This body links a prosthetic leg's tube connection to the foot and contains the ankle's oil damper. 800 a year.

Datum: the ankle pivot, x to the rear, z up.
- Pivot: a 10 mm pin in foot cheeks 33 mm apart. The foot turns 6° toes down and 3° toes up.
- On top, at x = 16, z = 48: a steel connector with a 16 mm square pilot, 8 mm long, and an M8 bolt from below.
- Piston: 20 mm, 5.5 mm tall, on a vertical axis at x = 42, with a 10 mm rod at each end. It travels 6.6 mm and stops on metal at both ends.
- A screwed gland, M33 × 1, closes the cylinder from below; its inner face is at z = 22.
- Two needles, reached from above, set the two directions through check valves of 4 × 6 mm. Beside each needle, the head of an M4 keeper screw keeps it in.
- A 10 mm sprung piston must take up the oil's expansion. A restrictor check valve of 4 × 6 mm joins it to the room above the damper's piston: oil comes from it freely, and goes back only slowly.
- Moment: 150 N·m.
- Room in the foot: 85 mm to the rear, 30 mm to each side.

At a lever of 42 mm, 150 N·m is 3.57 kN, or 152 bar on the piston's 236 mm². The cylinder, its valves and the pivot are therefore one block, with drilled passages and few joints that could leak. It is milled from 7075-T6, which suits 800 a year and lets the bores be cut true to the pivot.

The cylinder's roof is at z = 34.1, which leaves 12.1 mm for a 5.5 mm piston and so its 6.6 mm of travel. The outside follows the cylinder at 20 mm radius.

Two galleries, 13 mm to each side, join the rooms above and below the piston. Each has its check valve at the bottom and its needle seat at the top, so both needles open on a deck at z = 42.5. The expansion piston's bore stands at x = 65 in a narrow tail, with the filler above it.

The hub is 30.9 mm wide for flanged bushes. Under the connector, a 7.6 mm web takes the bolt's head. A slot passes through the neck ahead of the bolt.

The part in FreeCAD (millimetres):

```python
"""Ankle body."""

import math
import FreeCAD as App
import Part
from FreeCAD import Vector

GRIP = 0.03
END_PLAY = 0.05  # beside each thrust face
DRILL_POINT = 140
PITCH = {2: 0.4, 4: 0.7, 5: 0.8, 6: 1, 8: 1.25}  # ISO metric coarse
CLEARANCE = {5: 5.5, 6: 6.6, 8: 9}
FINE, FINEST = 1, 0.5  # pitch of the fine threads from M8 up, and of the adjusters
CAP_GROOVE, CAP_DEPTH = 2.5, 1.45  # groove of a cap seal, which slides under the working pressure
LEAD, LEAD_ANGLE = 0.5, 30  # a seal is led into its bore, or onto its rod, by so much a side
LEAD_L = LEAD / math.tan(math.radians(LEAD_ANGLE))
PILOT = 16
PILOT_R = 4
PILOT_L = 8.4
BOLT = 8
BOLT_SEAT = 16
BOLT_ROOM = 14
ANKLE = (-16, 75)
ANKLE_H = 48
PIN = 10
BUSH_WALL = 1  # also the thickness of flanges and thrust washers
BUSH_SEAT = PIN + 2 * BUSH_WALL
NARROW = 16.5
NARROW_HUB = NARROW - BUSH_WALL - END_PLAY
FILL_SCREW = 5
FILL_THREAD = 6.5
NEEDLE_PORT = 2
FEED_D = 2
WIPER_D = 16
CHECK_D = 4
CHECK_L = 6
NEEDLE_D = 4
NEEDLE_THREAD = 6
NEEDLE_L = 9.6
NEEDLE_FLOOR = 5.1
KEEPER = 4
KEEPER_AT = 6
KEEPER_THREAD = 6.1
ANKLE_LUG_R, ANKLE_THROAT, ANKLE_LOW, ANKLE_BROW, ANKLE_ARM, ANKLE_R, ANKLE_WAIST, ANKLE_STEP = 11, 7, 10.5, (3, 43, 5), 42, 20, 13.5, 32
ANKLE_WINDOW = ((-1.5, 18.5, 4), (1.5, 35, 3.5))
ANKLE_BORE = 20
ANKLE_ROD = 10
ANKLE_FLOOR = 22
ANKLE_ROOF = 34.1
ANKLE_UNDERCUT = (16, 6.5, 1.2)
ANKLE_SLOT = (3, 1)
ANKLE_SEAT_Z = ANKLE_ROOF - ANKLE_UNDERCUT[2]
ANKLE_DECK = ANKLE_SEAT_Z + NEEDLE_L
ANKLE_GLAND_THREAD = 33
ANKLE_GLAND_D = 31
ANKLE_GLAND_CORE = 16.5
GALLERY_Y = 13
ANKLE_ROD_SEALS = (17.5, 35.5)
ANKLE_WIPER_Z = 39
COMPENSATOR_X = 65
COMPENSATOR_D = 10
COMPENSATOR_TOP = 30
COMPENSATOR_CLIP = (10.4, 12.5, 13.6)
ANKLE_TAIL, TAIL_HALF, TAIL_R, FILLER_Z, FILLER_PORT, RESTRICTOR_X, RISER_X = 73, 9, 4, 33.5, 1.2, 54.5, 62.5
UP = Vector(0, 0, 1)
SIDES = (-1, 1)  # outer, inner


def bore(at, d, z0, z1):
    """A bore along z, from z0 to z1 above that point."""
    return [Part.makeCylinder(d / 2, z1 - z0, at + UP * z0)]


def seal_mouth(at, d, z, way):
    """Lead-in for a seal, at a bore whose mouth lies at z and opens toward way."""
    return [Part.makeCone(d / 2 + LEAD, d / 2, LEAD_L, at + UP * z, UP * -way)]


def hole(d, depth, at, way=UP, mouth=0.0):
    """A hole that goes in against way; mouth is the diameter of a 90 degree countersink."""
    tools = [Part.makeCylinder(d / 2, depth, at - way * depth, way)]
    if mouth:
        sink = (mouth - d) / 2
        tools.append(Part.makeCone(d / 2, mouth / 2, sink, at - way * sink, way))
    return tools


def tapped(d, depth, at, spare=3):
    """A blind thread, with the tap drill so many pitches deeper."""
    core, deep = d - PITCH[d], depth + spare * PITCH[d]
    point = core / 2 / math.tan(math.radians(DRILL_POINT / 2))
    return hole(d, depth, at) + hole(core, deep, at) + [Part.makeCone(core / 2, 0, point, at - UP * deep, UP * -1)]


def belt(*pulleys):
    """The face inside a belt that runs anticlockwise round (u, v, radius); a negative radius is a hollow corner, 0 a sharp one."""
    def rim(u, v, r, way):
        return Vector(u + r * math.sin(way), v - r * math.cos(way), 0)

    following = pulleys[1:] + pulleys[:1]
    runs = []
    for (u0, v0, r0), (u1, v1, r1) in zip(pulleys, following):
        way = math.atan2(v1 - v0, u1 - u0) + math.asin((r0 - r1) / math.hypot(u1 - u0, v1 - v0))
        runs.append((rim(u0, v0, r0, way), rim(u1, v1, r1, way), way))
    edges = []
    for (start, end, way), (onward, _, next_way), (u, v, r) in zip(runs, runs[1:] + runs[:1], following):
        edges.append(Part.LineSegment(start, end).toShape())
        if r:
            turn = (next_way - way) % (2 * math.pi)
            if r < 0:
                turn -= 2 * math.pi
            edges.append(Part.Arc(end, rim(u, v, r, way + turn / 2), onward).toShape())
    return Part.Face(Part.Wire(edges))


def upright(outline, z0, z1):
    """Extrudes a plan from z0 to z1."""
    return outline.translated(Vector(0, 0, z0)).extrude(Vector(0, 0, z1 - z0))


def across(outline, half):
    """Extrudes a side view, x to the right and z up, by half to each side."""
    face = outline.rotated(Vector(0, 0, 0), Vector(1, 0, 0), 90)
    return face.translated(Vector(0, half, 0)).extrude(Vector(0, -2 * half, 0))


def pilot_pocket(x, z0, z1):
    r = PILOT_R - 0.5
    c = PILOT / 2 - r
    return [upright(belt((x - c, -c, r), (x + c, -c, r), (x + c, c, r), (x - c, c, r)), z0, z1)]


def slot(x, half, width, z0, z1):
    """A slot along y, its end centres half off the middle."""
    return [upright(belt((x, -half, width / 2), (x, half, width / 2)), z0, z1)]


def bearing_seat(half, d=BUSH_SEAT, mouth=BUSH_WALL):
    """The chamfer clears the bend under a bush's flange."""
    tools = []
    for side in SIDES:
        tools += hole(d, 2 * half, Vector(0, side * half, 0), Vector(0, side, 0), mouth=d + 2 * mouth)
    return tools


def needle_seat(seat):
    """Seal bore and thread for a needle whose seat lies at that place, and the thread of its keeper."""
    return (
        bore(seat, NEEDLE_D, 0, NEEDLE_L)
        + bore(seat, NEEDLE_THREAD - FINEST, NEEDLE_FLOOR, NEEDLE_L)
        + bore(seat, NEEDLE_THREAD, NEEDLE_FLOOR + 1.5 * FINEST, NEEDLE_L)
        + seal_mouth(seat, NEEDLE_D, NEEDLE_FLOOR, 1)
        + tapped(KEEPER, KEEPER_THREAD, seat + Vector(KEEPER_AT, 0, NEEDLE_L), spare=1.5)
    )


ANKLE_SEATS = [Vector(ANKLE_ARM, side * GALLERY_Y, ANKLE_SEAT_Z) for side in SIDES]
FILLER = Vector(ANKLE_TAIL, 0, FILLER_Z)

axis, under, tail = -ANKLE[0], Vector(0, 0, -1), [(ANKLE_TAIL - TAIL_R, side * (TAIL_HALF - TAIL_R), TAIL_R) for side in SIDES]

# the plan runs past the side view, which bounds the lug
plan = belt((-2 * ANKLE_LUG_R, NARROW_HUB, 0), (-2 * ANKLE_LUG_R, -NARROW_HUB, 0), (ANKLE_WAIST, -NARROW_HUB, 0), (ANKLE_ARM, 0, ANKLE_R), *tail, (ANKLE_ARM, 0, ANKLE_R), (ANKLE_WAIST, NARROW_HUB, 0))
throat = (ANKLE_LUG_R + ANKLE_THROAT, ANKLE_LOW - ANKLE_THROAT, -ANKLE_THROAT)
back = [(2 * ANKLE_ARM, ANKLE_LOW, 0), (2 * ANKLE_ARM, ANKLE_DECK, 0), (ANKLE_STEP, ANKLE_DECK, 0), (ANKLE_STEP, ANKLE_H, 0)]
ankle = upright(plan, -2 * ANKLE_LUG_R, 2 * ANKLE_H).common(across(belt((0, 0, ANKLE_LUG_R), throat, *back, ANKLE_BROW), 2 * ANKLE_R))

cuts = [across(belt(*ANKLE_WINDOW), ANKLE_R)]
cuts += bearing_seat(NARROW_HUB)
cuts += pilot_pocket(axis, ANKLE_H - PILOT_L, ANKLE_H)
cuts += hole(CLEARANCE[BOLT], BOLT_SEAT, Vector(axis, 0, ANKLE_H))
cuts += hole(BOLT_ROOM, 2 * ANKLE_H, Vector(axis, 0, ANKLE_H - BOLT_SEAT))

arm = Vector(ANKLE_ARM, 0, 0)  # cylinder
cuts += bore(arm, ANKLE_GLAND_THREAD, ANKLE_LOW, ANKLE_GLAND_CORE - 1.5 * FINE)
cuts += bore(arm, ANKLE_GLAND_THREAD - FINE, ANKLE_LOW, ANKLE_GLAND_CORE)
for d, mouth, floor in ((ANKLE_GLAND_D, ANKLE_GLAND_CORE, ANKLE_FLOOR), (ANKLE_BORE, ANKLE_FLOOR, ANKLE_ROOF)):
    cuts += bore(arm, d, mouth, floor)
    cuts += seal_mouth(arm, d, mouth, -1)
cuts += bore(arm, ANKLE_ROD, ANKLE_LOW, ANKLE_H)
cuts += bore(arm, ANKLE_ROD + 2 * CAP_DEPTH, ANKLE_ROD_SEALS[1], ANKLE_ROD_SEALS[1] + CAP_GROOVE)
cuts += bore(arm, WIPER_D, ANKLE_WIPER_Z, ANKLE_H)

# from the lower room to the galleries
cuts += slot(ANKLE_ARM, GALLERY_Y, ANKLE_SLOT[0], ANKLE_FLOOR, ANKLE_FLOOR + ANKLE_SLOT[1])
# and from the upper one
cuts += slot(ANKLE_ARM, ANKLE_UNDERCUT[1], ANKLE_UNDERCUT[0], ANKLE_SEAT_Z, ANKLE_ROOF)
for side, seat in zip(SIDES, ANKLE_SEATS):
    cuts += hole(CHECK_D - GRIP, ANKLE_SLOT[1] + CHECK_L, Vector(ANKLE_ARM, side * GALLERY_Y, ANKLE_FLOOR), under)
    cuts += hole(NEEDLE_PORT, ANKLE_SEAT_Z - ANKLE_FLOOR, seat)
    cuts += needle_seat(seat)

compensator = Vector(COMPENSATOR_X, 0, 0)
cuts += bore(compensator, COMPENSATOR_D, ANKLE_LOW, COMPENSATOR_TOP)
cuts += seal_mouth(compensator, COMPENSATOR_D, ANKLE_LOW, -1)
cuts += bore(compensator, *COMPENSATOR_CLIP)
cuts += hole(FEED_D, FILLER_Z - COMPENSATOR_TOP, Vector(RISER_X, 0, COMPENSATOR_TOP), under)
for d, reach in ((FILL_SCREW, ANKLE_TAIL - FILL_THREAD), (FILL_SCREW - PITCH[FILL_SCREW], RESTRICTOR_X + CHECK_L), (CHECK_D - GRIP, RESTRICTOR_X), (FILLER_PORT, ANKLE_ARM)):
    cuts += hole(d, ANKLE_TAIL - reach, FILLER, Vector(1, 0, 0))

for tool in cuts:
    ankle = ankle.cut(tool)

result = ankle.removeSplitter()
Part.show(result)
```
